An obstacle radar looks forward from a recess in the foredeck. This piece is that recess. It closes the gap between the deck and a 3 mm cowl.

Datum: the radar's mounting plane, on its centre. The radar's nose, 62 x 34 with 4 mm corners, points forward between two M3 screws 78 apart. The view ahead stays open. The cowl's cut-out is 66 to each side here and 100 at 132 ahead. Its top is 35 above the datum, 12 above at 56 ahead, and 29 below at 132 ahead, falling sideways with the square of the distance, by about 12 at 100 from the centre line. Two 2.9 mm hood screws pierce it 38 ahead, 85 to each side.

The deck's flat is 46 below, 108 to each side at 26 ahead and 64 at 105, with rising edges. 89 ahead lies a round lid, 104 x 2.5, top 39 below, with a 70 mm boss and two M3 screws 92 apart. Spray, sun. 100 a year.

Many faces here meet a curved neighbour, and 100 a year pay for no mould. Sintered PA12, painted against the sun, takes the shape directly.

The walls are 2.5 mm thick. The aft one has a window 0.3 mm larger all round than the radar's nose, and two clearance holes. There is no front wall, so nothing stands before the radar.

A lip reaches 12 mm out under the cowl's edge and gives the adhesive a broad seam. It ends square 109 mm ahead. Two blind bosses under the lip, 10 mm high, take the hood screws without letting water through.

The floor lies 39 mm below the datum. Its edges are drawn in by about 15 mm and slope up to the walls, which leaves material above the deck's rising edges. From about 95 mm ahead the floor is wider than the deck's flat, 75 mm to each side against 64 at 105 ahead. It thins to little more than 1 mm at about 125 ahead, where the deck backs it. A recess of 104.8 mm sinks the lid flush. The 82 mm hole inside it passes the boss and still leaves material round both screw inserts.

The part in CadQuery (millimetres):

```python
"""Radar bay, in the boat's coordinates: x forward, y to port, z up. The datum, the centre of the radar's mounting plane, lies at (1269, 0, 335)."""

import math
import cadquery as cq

AHEAD = (1, 0, 0)
STARBOARD = (0, -1, 0)
SIDES = (1, -1)
GLUE = 0.1
CLEAR = {3: 3.4, 4: 4.5, 5: 5.5, 6: 6.6}  # clearance holes


def tan(degrees):
    return math.tan(math.radians(degrees))


def steps(a, b, n):
    return [a + (b - a) * k / n for k in range(n + 1)]


def blend(rows, t):
    """The values at t on smooth curves through rows (t, value, ...), which never overshoot them."""
    k = min(max(sum(r[0] <= t for r in rows) - 1, 0), len(rows) - 2)
    a, b = rows[k], rows[k + 1]
    h, out = b[0] - a[0], []
    u = (t - a[0]) / h

    def slope(j, i):
        runs = [(rows[n + 1][0] - rows[n][0], rows[n + 1][i] - rows[n][i]) for n in (max(j - 1, 0), min(j, len(rows) - 2))]
        (h0, p), (h1, q) = [(run, rise / run) for run, rise in runs]
        return 3 * (h0 + h1) / ((2 * h1 + h0) / p + (h1 + 2 * h0) / q) if p * q > 0 else 0

    for i in range(1, len(a)):
        out.append((1 + 2 * u) * (1 - u) ** 2 * a[i] + u * (1 - u) ** 2 * h * slope(k, i) + u * u * (3 - 2 * u) * b[i] + u * u * (u - 1) * h * slope(k + 1, i))
    return out


EDGE_R = 8.5
DRAFT = 3
GUNWALE = [(-40, -40, 318), (400, 400, 318), (800, 800, 318), (920, 920, 315), (1000, 1000, 308), (1090, 1090, 294), (1184, 1182, 274), (1278, 1272, 248), (1367, 1355, 215),
           (1450, 1430, 179), (1476, 1452, 165), (1502, 1466, 143), (1560, 1492, 91), (1630, 1523, 29), (1655, 1531, 5), (1665, 1531, -5), (1690, 1523, -29)]
STEM = 1655  # the station of the stem
DECK = [(-40, -40, 312, 280.8, -40, 262), (247, 247, 311, 294, 247, 264), (470, 470, 310, 309.6, 470, 265), (640, 640, 305, 321.5, 640, 265), (800, 800, 295, 332.7, 800, 264),
        (900, 900, 287, 339.5, 900, 257), (1000, 1000, 276, 343.5, 1000, 246), (1090, 1090, 263, 342.5, 1088, 234), (1184, 1178, 245, 337, 1170, 218), (1278, 1262, 221, 325, 1250, 193),
        (1367, 1337, 189, 308.5, 1324, 159), (1450, 1392, 146, 294, 1378, 120), (1502, 1422, 114, 283.5, 1408, 92), (1560, 1452, 73, 270, 1434, 58), (1630, 1477, 22, 255.5, 1456, 18),
        (1655, 1481, 4, 253, 1460, 4), (1665, 1481, -4, 253, 1460, -4)]
FOREDECK = [(800, 343.4), (840, 345.5), (900, 347.3), (1000, 348), (1088, 346.5), (1170, 341.5), (1250, 330.5), (1324, 314), (1378, 300), (1408, 291), (1434, 280.5), (1460, 268)]
FOREDECK_FROM = 780
HOLLOW = [(-40, -40, 154, -40, 140, -40), (200, 200, 134, 200, 120, 200), (800, 800, 134, 800, 100, 800), (900, 900, 150, 900, 100, 900), (1010, 1010, 200, 1010, 140, 1010),
          (1090, 1086, 210, 1082, 150, 1082), (1184, 1165, 198, 1155, 145, 1150), (1278, 1243, 175, 1228, 130, 1215), (1367, 1315, 143, 1295, 108, 1275),
          (1450, 1367, 107, 1346, 84, 1320), (1502, 1396, 81, 1374, 64, 1345), (1560, 1420, 51, 1395, 41, 1365), (1630, 1440, 16, 1410, 13, 1382),
          (1655, 1444, 4, 1413, 4, 1388), (1665, 1444, -4, 1413, -4, 1390)]
TRAY_FROM, TRAY_Z = 1010, 289
LAP_TOP = 214


def deck_z(x):
    return blend(FOREDECK, x)[0]


def lap_out(z):
    return (LAP_TOP - z) * tan(DRAFT)


def gunwale(t, out, z):
    (x0, y0), (x, y), (x1, y1) = (blend(GUNWALE, t + d) for d in (-15, 0, 15))
    return cq.Vector(x, y, z) + cq.Vector(y0 - y1, x1 - x0, 0).normalized() * out


def bevel(t, share):
    """A point of the deck's bevel at station t: share 0 is the knuckle and 1 the inner edge."""
    d = blend(DECK, t)
    return cq.Vector(*d[0:3]) * (1 - share) + cq.Vector(d[3], d[4], deck_z(d[3])) * share


HUMP = [(780, 363, 3.7), (850, 378, 4.9), (882, 383, 5.6), (972, 393, 7.1), (1093, 395, 8.6), (1185, 388.5, 10.2), (1260, 373, 11.9), (1325, 347, 12.6), (1401, 306, 11.3), (1475, 261, 10)]
COWL_T = 3
NOTCH = [(1269, 66), (1401, 100)]  # the radar bay's outline
BAY_WALL, BAY_FLOOR, BAY_CREASE, BAY_FOOT = 2.5, 296, (328, 301), (16, 15)
BAY_LIP, BAY_LIP_END = 12, 1378  # the cowl is bonded on a lip round the bay, which ends square before the deck rises into it; the glue fills the seam
LID_X, LID_D, LID_T, LID_SCREW = 1358, 104, 2.5, 46
RADAR = (NOTCH[0][0], 0, 335)
RADAR_FACE, RADAR_SCREW = (62, 34), 39


def hump_z(x, y):
    crown, fall = blend(HUMP, x)
    return crown - fall * (y / 100) ** 2


def on_hump(x, y):
    return cq.Plane(origin=(x, y, hump_z(x, y)), normal=(hump_z(x - 0.5, y) - hump_z(x + 0.5, y), hump_z(x, y - 0.5) - hump_z(x, y + 0.5), 1))


HOOD_SCREWS = [on_hump(1307, s * 85) for s in SIDES]
SCREW_BOSS = (16, 8, 10)


def section(chines, t, radii):
    """The line across the chines at station t, its corners rounded."""
    points = chines(t)
    along = [(q - p).normalized() for p, q in zip(chines(t - 0.2), chines(t + 0.2))]
    last, edges = points[0], []
    for i, radius in enumerate(radii, 1):
        corner = points[i]
        before, after = (along[i].cross(points[b] - points[a]).normalized() for a, b in ((i - 1, i), (i, i + 1)))
        turn = before.getAngle(after)
        reach = math.hypot(radius * math.tan(turn / 2), radius / 4)
        ways = [(points[j] - corner).normalized() for j in (i - 1, i + 1)]
        a, b = [corner + way * (reach / way.cross(along[i]).Length) for way in ways]
        pull = 2 / 3 * (1 - math.tan(turn / 4) ** 2)
        edges += [cq.Edge.makeLine(last, a), cq.Edge.makeBezier([a, a + (corner - a) * pull, b + (corner - b) * pull, b])]
        last = b
    return cq.Wire.assembleEdges([*edges, cq.Edge.makeLine(last, points[-1])])


def mirrored(shape):
    return shape.mirror("XZ")


def closed(line):
    """The whole outline of a section from its port half."""
    across = [cq.Edge.makeLine(p, cq.Vector(p.x, -p.y, p.z)) for p in (line.startPoint(), line.endPoint())]
    return cq.Wire.assembleEdges([*line.Edges(), *across, *mirrored(line).Edges()])


def enclosed(runs):
    """The solid under a skin that runs along the port side to the bow through runs of sections, and back to starboard."""
    faces = []
    for run in runs:
        faces += cq.Solid.makeLoft(run, len(run) == 2).Faces()[:len(run[0].Edges())]
    port = cq.Shell.makeShell(faces)
    stern, edges = runs[0][0], [g for f in port.Faces() for g in f.Edges()]
    rims = [e for e in port.Edges() if sum(e.isSame(g) for g in edges) == 1 and e.Center().x > stern.startPoint().x + 1]
    skin = [*port.Faces(), *mirrored(port).Faces(), *(cq.Face.makeRuledSurface(e, mirrored(e)) for e in rims), cq.Face.makeFromWires(closed(stern))]
    return cq.Solid.makeSolid(cq.Shell.makeShell(skin)).fix()


def deck_chines(t):
    rim_x, rim_y, x, y, centre = blend(HOLLOW, t)
    tray = [cq.Vector(rim_x, rim_y, deck_z(rim_x)), cq.Vector(x, y, TRAY_Z), cq.Vector(centre, 1.5, TRAY_Z)]
    return [gunwale(t, lap_out(165), 165), gunwale(t, 0, LAP_TOP), bevel(t, 0), bevel(t, 1), *tray]


def deck_skin():
    """The body under the foredeck."""
    stations = [FOREDECK_FROM, TRAY_FROM, 1380, STEM]
    return enclosed([[section(deck_chines, t, [12, EDGE_R, 14, 10, 12]) for t in steps(t0, t1, count)]
                     for t0, t1, count in zip(stations, stations[1:], (1, 16, 22))])


def hump(drop=0):
    """The body that lies drop under the cowl's surface."""
    wires = []
    for x in steps(HUMP[0][0], HUMP[-1][0], 30):
        crown, side = (hump_z(x, y) - drop / on_hump(x, y).zDir.z for y in (0, 270))
        port, starboard = cq.Vector(x, 270, side), cq.Vector(x, -270, side)
        top = cq.Edge.makeBezier([port, cq.Vector(x, 0, 2 * crown - side), starboard])
        rest = cq.Wire.makePolygon([starboard, cq.Vector(x, -270, 100), cq.Vector(x, 270, 100), port])
        wires.append(cq.Wire.assembleEdges([top, *rest.Edges()]))
    return cq.Solid.makeLoft(wires)


def rim(t):
    """The plan of the foredeck's rim, just within the inner edge of the deck's bevel."""
    return bevel(t, 1.12).toTuple()[:2]


def foredeck_plan():
    edge = [rim(t) for t in (FOREDECK_FROM, 900, *steps(1000, 1620, 14))]
    return (
        cq.Workplane(origin=(0, 0, 250))
        .spline([*edge, (rim(STEM)[0], 0)], tangents=[AHEAD, STARBOARD])
        .lineTo(edge[0][0], 0)
        .close()
        .extrude(170)
        .mirror("XZ", union=True)
    )


def notch_outline(grow, narrow=(0, 0), z=(0, 0)):
    (x0, y0), (x1, y1) = NOTCH
    y0, y1 = y0 + grow - narrow[0], y1 + grow - narrow[1]
    side = [(x0 - grow, y0, z[0]), (x1, y1, z[1]), (x1 + 70, y1 + 18, z[1])]
    points = [*((x, -y, h) for x, y, h in side), *side[::-1]]
    return cq.Wire.makePolygon([cq.Vector(*p) for p in points], close=True)


def notch(grow):
    outline = notch_outline(grow, z=(250, 250))
    return cq.Workplane(obj=cq.Solid.extrudeLinear(outline, [], cq.Vector(0, 0, 170)))


def bay_lip():
    """The lip under the cowl's edge, with blind bosses for the hood's forward screws."""
    foot, tip, high = SCREW_BOSS
    lip = notch(BAY_LIP).cut(hump(COWL_T + GLUE + BAY_WALL))
    for screw in HOOD_SCREWS:
        lip = lip.union(cq.Workplane(obj=cq.Solid.makeCone(tip / 2, foot / 2, high, screw.toWorldCoords((0, 0, -COWL_T - high)), screw.zDir)))
    lip = lip.intersect(hump(COWL_T + GLUE))
    lip = lip.cut(cq.Workplane("YZ", origin=(BAY_LIP_END, 0, 300)).rect(400, 400).extrude(200))
    for screw in HOOD_SCREWS:
        lip = lip.cut(cq.Solid.makeCylinder(2.2 / 2, high - 1, screw.toWorldCoords((0, 0, 1 - high - COWL_T)), screw.zDir))
    return lip


bay = cq.Workplane(obj=hump()).intersect(notch(0)).union(bay_lip()).intersect(foredeck_plan())
levels = [notch_outline(-BAY_WALL, BAY_FOOT, (BAY_FLOOR, BAY_FLOOR)), notch_outline(-BAY_WALL, z=BAY_CREASE), notch_outline(-BAY_WALL, z=(400, 400))]
bay = bay.cut(cq.Solid.makeLoft(levels, True))
bay = bay.cut(deck_skin().moved(cq.Location((2 * GLUE, 0, 1.5 * GLUE))))

lid = cq.Workplane(origin=(LID_X, 0, BAY_FLOOR + 1)).circle((LID_D + 0.8) / 2).extrude(-LID_T - 1)
opening = (
    cq.Workplane(origin=(LID_X, 0, BAY_FLOOR))
    .circle(LID_SCREW - 5)
    .pushPoints([(0, s * LID_SCREW) for s in SIDES])
    .circle(4 / 2)
    .extrude(-10)
)
bay = bay.cut(lid).cut(opening)

radar_face = (
    cq.Sketch()
    .rect(RADAR_FACE[0] + 0.6, RADAR_FACE[1] + 0.6)
    .vertices()
    .fillet(4.3)
    .reset()
    .push([(s * RADAR_SCREW, 0) for s in SIDES])
    .circle(CLEAR[3] / 2)
)
bay = bay.cut(cq.Workplane("YZ", origin=RADAR).placeSketch(radar_face).extrude(BAY_WALL + 1))

result = bay
```
